- This is a face of a six-sided robot chassis, at a place where a wheel's leg passes out. Heights are from the ground, distances from the chassis's vertical axis.
- The outer face stands at 295 mm and is 340.6 mm wide between corners. The floor plate's edge is at 292 mm, 130 to 134 mm high. A removable cover stands on top at 255 mm.
- Removable panels, 291.6 mm wide, close the two adjoining faces.
- The leg's axis is 255 mm high. Its screw heads pass through this wall, up to 42.5 mm sideways and 37.3 mm below the axis, and need about 5 mm of room.
- The wheel swings in a well. The well's sides meet the wall's back 119 mm either side of centre, and its roof starts at 205 mm.
- Two latches sit 105 mm either side of centre, each with an M4 screw at 237 mm.
- Indoor use; 30 a year.

The wall joins a welded, painted tub, so I use 3 mm 5052 sheet, which folds and welds well. It is laser-cut and folded twice.

- **Corners.** Each 60 degree fold carries the sheet 24 mm round the corner. The corner is then solid metal, not a seam, and its edge makes a jamb that leaves the next panel 0.5 mm.
- **Wheel opening.** It is 236 mm wide and reaches up to 205 mm, just inside the well's sides and level with its roof.
- **Leg notch.** A 96 mm circle clears the screw heads by 5.5 mm at the sides. A full half circle would leave only 2 mm of metal over the wheel opening. I cut the notch flat 42 mm down, which leaves 8 mm, and the well's roof is welded behind that strip.
- **Latch holes.** Two 5.4 mm holes take M4 clinch nuts, because 3 mm of soft sheet holds a thread poorly.

The model, in build123d:

```python
"""Tub wall."""

from math import cos, radians, sin
from build123d import *

LEAD = 0.5  # lead-in chamfer on shaft ends, spigots and seats
CLINCH = {3: (4.2, 6.3, 1.5), 4: (5.4, 7.9, 2), 5: (6.4, 8.7, 2)}  # self-clinching nut: hole, body, height
LEG_Z = 255
APOTHEM = 295
SKIN = 3
TUB_Z = 130
WELL_TOP = 205
WELL_HALF = 118
LEG_NOTCH, NOTCH_DEEP = 96, 42  # 5 clear of the knee screws' heads, which are drawn through it; flat below, over the wheel's well
LATCH_Y = 105
LATCH_PITCH = 36
DOOR_JAMB = 24


def polar(r, angle):
    return r * cos(radians(angle)), r * sin(radians(angle))


def pair(dx, x=0, y=0):
    return [(x - dx / 2, y), (x + dx / 2, y)]


def level(z, way=1):
    """The face at height z, looking up or down; x and y keep their meaning when it looks up."""
    return Plane((0, 0, z), (1, 0, 0), (0, 0, way))


def anticlockwise(corners):
    area = sum(a[0] * b[1] - a[1] * b[0] for a, b in zip(corners, [*corners[1:], corners[0]]))
    return list(corners if area > 0 else corners[::-1])


def outline(*corners):
    """A flat outline; a third number rounds that corner."""
    with BuildSketch() as s:
        Polygon(*[c[:2] for c in anticlockwise(corners)], align=None)
        for x, y, *radius in corners:
            if any(radius):
                fillet(s.vertices().sort_by_distance((x, y, 0))[0], radius[0])
    return s.sketch


def folded(path, t, r=None):
    """The section of folded sheet that lies to the left of the path, with inner bend radius r."""
    r, points = r or t, [Vector(p) for p in path]
    left = [Vector(a.Y - b.Y, b.X - a.X).normalized() for a, b in zip(points, points[1:])]
    this, other = [], []
    for k, p in enumerate(points):
        a, b = left[max(k - 1, 0)], left[min(k, len(left) - 1)]
        q, turn = p + (a + b) * (t / (1 + a.dot(b))), a.cross(b).Z
        radii = (0, 0) if abs(turn) < 1e-6 else (r + t, r) if turn > 0 else (r, r + t)
        this.append((p.X, p.Y, radii[0]))
        other.append((q.X, q.Y, radii[1]))
    return outline(*this, *other[::-1])


def half_section(*corners, lead=LEAD):
    """The (r, z) section of a turned piece, with a lead-in on every square outside corner."""
    points, broken = [Vector(c) for c in anticlockwise(corners)], []
    for a, p, b in zip([points[-1], *points], points, [*points[1:], points[0]]):
        u, v = p - a, b - p
        size = min(lead, 0.4 * u.length, 0.4 * v.length)
        square = size >= 0.3 and p.X > 0 and u.normalized().cross(v.normalized()).Z > 0.99
        broken += [p - u.normalized() * size, p + v.normalized() * size] if square else [p]
    return Plane.XZ * outline(*[(p.X, p.Y) for p in broken])


def stepped(start, outside, bore=0, lead=LEAD):
    """The section of a stepped shaft or sleeve; outside and bore list (diameter, where it ends)."""
    def side(steps):
        begins = [start, *(end for _, end in steps)]
        return [p for (d, end), begin in zip(steps, begins) for p in ((d / 2, begin), (d / 2, end))]
    return half_section(*side(outside), *side(bore if isinstance(bore, list) else [(bore, outside[-1][1])])[::-1], lead=lead)


def sink(face, points, section):
    """Cuts a round section into the face at each point."""
    tool = Solid.revolve(section.face(), 360, Axis.Z)
    with Locations(*[face.location * Pos(x, y) for x, y in points]):
        add(tool, mode=Mode.SUBTRACT)


def drill(face, points, d, depth):
    sink(face, points, stepped(-depth, [(d, 0)], lead=0))


def wall_plan():
    """A leg's face of the chassis, with a jamb for the door on each side."""
    corners = [Vector(polar(APOTHEM / cos(radians(30)), a)) for a in (-30, 30)]
    return folded([corners[0] + Vector(polar(DOOR_JAMB, 210)), *corners, corners[1] + Vector(polar(DOOR_JAMB, 150))], SKIN, SKIN + 1)


WALL_FACE = Plane.YZ.offset(APOTHEM)

with BuildPart() as p:
    extrude(level(TUB_Z) * wall_plan(), LEG_Z - TUB_Z)
    extrude(WALL_FACE * outline((-WELL_HALF, 0), (WELL_HALF, 0), (WELL_HALF, WELL_TOP, 6), (-WELL_HALF, WELL_TOP, 6)), -SKIN, mode=Mode.SUBTRACT)
    with BuildSketch(WALL_FACE), Locations((0, LEG_Z)):
        Circle(LEG_NOTCH / 2)
        Rectangle(2 * LEG_NOTCH, 2 * NOTCH_DEEP, mode=Mode.INTERSECT)
    extrude(amount=-SKIN, mode=Mode.SUBTRACT)
    drill(WALL_FACE, pair(2 * LATCH_Y, 0, LEG_Z - LATCH_PITCH / 2), CLINCH[4][0], SKIN)

result = p.part
```
